A dry frame tube of a submersible, 140 mm outside and 116 mm in the bore, ends square against the flat 12 mm aluminium wall of a flooded upright, to which it is welded. The sea reaches the far side of that wall at 9.1 MPa. This part closes the tube's end from within and backs up the wall. It goes in before the tube meets the upright, and must end flush with the tube. Two are needed a year.

Left alone, the upright's 12 mm wall is a round plate held at a 58 mm radius. It would see 0.75 x 9.1 x 58² / 12² = 159 MPa, too much for 6061 softened by welding.

The plug is a disc with one edge chamfered, turned from 6061-T6 bar so that it welds to the tube. At 25 mm thick, and reckoned as freely supported and without the wall's help, it sees 1.24 x 9.1 x 57.9² / 25² = 61 MPa. Its diameter of 115.8 mm leaves 0.1 mm all round in the bore, enough to slide in and close enough to weld. That holds for a true 116 mm bore; extruded tube can stray by more, and is not quite round, so each plug is turned 0.2 mm under the smallest bore measured across the end of its own tube; the model still has the fixed 115.8 mm. It has no step or hole, since its face has to lie flush against the upright.

The chamfer is the groove for the plug's weld, and goes toward the upright. Without the wall's help the sea pushes the plug into the tube with 9.1 x π x 57.9² = 96 kN, and only the weld round its outer face holds it, as the other face lies out of reach down the tube. That is 263 N on each of the weld's 364 mm. Between square edges, and dressed flush, a weld some 3 mm deep would see 88 MPa in shear, where welded 6061 yields at about 65 MPa. So the chamfer round that face is 8 mm at 45°, and is filled with weld and dressed flush; the shear then falls to 263 / 8 = 33 MPa.

The model, in FreeCAD:

```python
"""Longeron plug. Welded flush into the lower longeron's forward end, where it backs the mast's wall"""

import FreeCAD as App
import Part
from FreeCAD import Vector

ROOT_GAP = 0.1  # left where a weld runs along a curved face
LOWER_TUBE = (140, 12)
LONGERON_PLUG_T = 25
PLUG_GROOVE = 8  # chamfer round the face at the upright, filled with weld and dressed flush


def turned(points):
    """A piece revolved about z from its half section (radius, z)."""
    section = Part.makePolygon([Vector(x, 0, z) for x, z in points + points[:1]])
    return Part.Face(section).revolve(Vector(0, 0, 0), Vector(0, 0, 1), 360)


# The face at the upright lies on z = 0
r = LOWER_TUBE[0] / 2 - LOWER_TUBE[1] - ROOT_GAP
result = turned([(0, 0), (r - PLUG_GROOVE, 0), (r, PLUG_GROOVE), (r, LONGERON_PLUG_T), (0, LONGERON_PLUG_T)])
Part.show(result)
```
